- Insulates one side of a coil from a servo motor's stator core, and from the next coil, which may be of another phase. Up to 325 V stands between them.
- Datum: the motor's axis; x along the tooth's middle, y across it.
- Tooth: flank at y 4.5, from the back of its tip at x 40.5 to the yoke at x 52.8. The slot's middle plane leaves the axis at 15 degrees to x. The core is 50 mm long.
- Coil: wires from x 40.9 to 52.4 and from y 4.8 to 10.7. At the closest they come within 0.44 mm of the middle plane. End turns rise about 12 mm beyond the core.
- While the coil is wound, the slot stands open toward the next tooth.
- Winding temperature about 130 °C at rated load; the motor's insulation is of class F, 155 °C. Varnished afterwards.
- 480,000 a year.

One strip of laminate can cover tip, flank and yoke and then close over the coil, so no separate slot wedge or phase paper is needed. It is cut from class F laminate, PET between two aramid papers and 0.25 mm thick in all, on a steel-rule die and creased three times over a hot form.

The last leg is a flap. It stands out of the way during winding and is then folded down along the slot's middle plane. With the neighbour's flap, two layers part the coils. Each takes 0.28 mm of the 0.44 available, so thicker laminate would soon touch the wire.

The liner stands 2.3 mm beyond each end of the core, to lengthen the path from wire to iron. The flap runs on to 8.5 mm, because the end turns of neighbouring coils also lie close together.

Plain PET film of the same thickness is usually rated for about 130 °C, so it would work at its limit here and miss the motor's class F by 25 °C. The laminate is rated for 155 °C and takes no more room in the slot. It still needs an ageing test in the varnished winding.

CAD program (build123d, mm):

```python
"""Slot liner. Wraps one side of a coil. Its flap is folded over the wound coil, and runs on between the end turns: two flaps part the phases in each slot."""

import math
from build123d import *

SLOTS = 12
SHEET = 0.5
SHEETS = 100
STACK = SHEET * SHEETS
TOOTH_W = 9
TIP_BACK = 40.5
SLOT_FLOOR = 52.8
SLOT_R = 0.5
LINER_T, LINER_OUT, LINER_TIP, FLAP_OUT, FLAP_END, FLAP_GAP = 0.25, 2.3, 10.4, 8.5, 40, 0.03  # T: the whole class F laminate, PET between two aramid papers; out: beyond each end of the core


def tan(degrees):
    return math.tan(math.radians(degrees))


def polar(r, degrees):
    return (r * math.cos(math.radians(degrees)), r * math.sin(math.radians(degrees)))


def turned(point, degrees):
    c, s = polar(1, degrees)
    return (point[0] * c - point[1] * s, point[0] * s + point[1] * c)


HALF_PITCH = 180 / SLOTS


def liner_corners(inset=0):
    """The liner's section, on its face toward the iron: behind the tooth's tip, along tooth and yoke, and back down the middle of the slot."""
    tip, side, floor, gap = TIP_BACK + inset, TOOTH_W / 2 + inset, SLOT_FLOOR - inset, FLAP_GAP + inset
    return [(tip, LINER_TIP), (tip, side), (floor, side), (floor, floor * tan(HALF_PITCH) - gap / math.cos(math.radians(HALF_PITCH))), turned((FLAP_END, -gap), HALF_PITCH)]


FLAP_ROOT = SLOT_FLOOR + 0.5  # along the middle of the slot: inside this radius the flap is longer than the rest

with BuildPart() as liner:
    with BuildSketch():
        with BuildLine():
            outside, inside = (FilletPolyline(*liner_corners(inset), radius=SLOT_R - inset) for inset in (0, LINER_T))
            for end in (0, -1):
                Line(liner_corners()[end], liner_corners(LINER_T)[end])
        make_face()
    extrude(amount=STACK / 2 + LINER_OUT, both=True)
    with Locations(Rot(0, 0, HALF_PITCH)), Locations((FLAP_END, -FLAP_GAP)):
        Box(FLAP_ROOT - FLAP_END, LINER_T, STACK + 2 * FLAP_OUT, align=(Align.MIN, Align.MAX, Align.CENTER))

result = liner.part
```
